- Guards two thin cables that wind on and off a drum at a robot's wrist.
- It closes a flat cheek. Datum: wrist axis on the cheek's outer face, x to the rear, y up.
- Cheek's outline: arcs of R 46 about (32, 0) and R 16 about (−12, ±26) and (−13, 0), joined by tangents.
- Threads in the cheek: four M3, at (−20, ±34) and (36, ±41).
- The drum, the cables and their ties stand 16 above the face. The moving loop stands up to 15 high, and at rest comes within about 3.5 mm of the outline.
- Nothing may rub on the cables.
- Knocks from work pieces; dust and coolant mist.
- The technician takes it off to change the cables.
- Yearly need: 200.

The loop needs nearly all the cheek's area, so the cover follows the outline exactly and has a thin wall. It is a shell of 2.5 mm in PA12, printed from powder, since 200 a year don't carry a mould.

It is 20 high. That leaves 17.5 inside, 1.5 over the cables and ties. The outer edge is rounded at R 7, so a knock glances off, and the inner edge follows at R 4.5 to keep the wall even. Edges of R 10 and R 7.5 would pass the upper cable at rest by only 0.1: the cable's centre lies 13 up and 5.5 in from the outline, so it would take √(4.5² + 3²) + 2 = 7.4 of the 7.5. A powder print strays by more than that, so the cover could rub on the cable. The R 4.5 begins level with the cable's centre, and leaves 5.5 − 2 − 2.5 = 1 beside the cable.

With the head fully raised, 115° from the forearm's line, the loop doesn't fit under the cover. The drum has then paid about 36 mm more cable into the loop than at rest, so it swells toward the wall and the upper posts. It is 190 long from tie to tie, and the longest bow that clears them there is about 180, so they rub on the cables. Cutting the loop shorter is no cure, since with the head fully lowered it has only about 8 to spare. It needs another run before any cover is printed, and that run must be tried over the joint's whole travel, first with the head fully raised.

Four posts of Ø9.5 take the screws. The heads sink in and bear on 4 mm of nylon.

Under a bare rim, coolant mist would creep in between the nylon and the cheek. So the cover goes on with a thin bead of neutral-cure silicone round the rim and the posts' ends. The bead is renewed each time the cover comes off, and wiped out of the zero notch in the cheek's front edge.

Mist can also come in from the open back of the head, through the hollow trunnion by which the cables reach the drum. The drum's designer is asked for a slit plug of closed-cell nitrile foam, 18 across and 8 long, to close the drum's bore of 17.4 round the cables. It turns with them, so it doesn't rub.

The model below doesn't allow for the loop's new run yet.

CAD program (CadQuery, mm):

```python
"""Wrist cover. A thin bead of neutral-cure silicone seals its rim and its posts' ends on the cheek."""

import math
import cadquery as cq

CLEAR = {3: 3.4, 4: 4.5, 5: 5.5, 6: 6.6, 8: 9, 10: 11, 12: 14}
COVER_WALL = 2.5
CHEEK_R = 46
CHEEK_X = 32
CHEEK_NOSE = (-12, 26, 16)
NEAR_COVER_H, NEAR_COVER_EDGE, NEAR_COVER_SCREWS = 20, 7, [(x, side * z) for x, z in ((-20, 34), (36, 41)) for side in (1, -1)]  # a rounder edge would come too near the upper cable


def belted(circles):
    """The sketch that a band encloses round (u, v, radius) circles, which are listed anticlockwise."""
    def normal(a, b):
        return math.atan2(b[1] - a[1], b[0] - a[0]) - math.acos((a[2] - b[2]) / math.dist(a[:2], b[:2]))

    def rim(circle, angle):
        return circle[0] + circle[2] * math.cos(angle), circle[1] + circle[2] * math.sin(angle)

    sketch = cq.Workplane("XY").moveTo(*rim(circles[0], normal(circles[-1], circles[0])))
    for before, here, after in zip(circles[-1:] + circles[:-1], circles, circles[1:] + circles[:1]):
        start, end = normal(before, here), normal(here, after)
        sketch = (
            sketch
            .threePointArc(rim(here, start + (end - start) % math.tau / 2), rim(here, end))
            .lineTo(*rim(after, end))
        )
    return sketch.close()


HEADS = {3: (5.5, 2.5), 4: (7, 3), 5: (8.5, 4), 6: (10, 5), 8: (13, 6), 10: (16, 8)}  # ISO 4762: head and key
COVER_GRIP = 4  # under the heads of the covers' screws


def cheek_outline(inset=0):
    x, z, r = CHEEK_NOSE
    return belted([(u, v, radius - inset) for u, v, radius in [(CHEEK_X, 0, CHEEK_R), (x, z, r), (x - 1, 0, r), (x, -z, r)]])


def shell(outline, high, edge, places):
    """A printed cover on z = 0: outline(inset) is its plan, and places are its M3 screws."""
    skin = outline(0).extrude(high).faces(">Z").edges().fillet(edge)
    posts = cq.Workplane("XY").pushPoints(places).circle(9.5 / 2).extrude(high)
    room = (
        outline(COVER_WALL).extrude(high - COVER_WALL)
        .faces(">Z").edges().fillet(edge - COVER_WALL)
        .cut(posts)
    )
    return (
        skin.cut(room)
        .faces(">Z").workplane(origin=(0, 0, high))
        .pushPoints(places)
        .cboreHole(CLEAR[3], HEADS[3][0] + 1, high - COVER_GRIP)
    )


cover = shell(cheek_outline, NEAR_COVER_H, NEAR_COVER_EDGE, NEAR_COVER_SCREWS)

result = cover
```
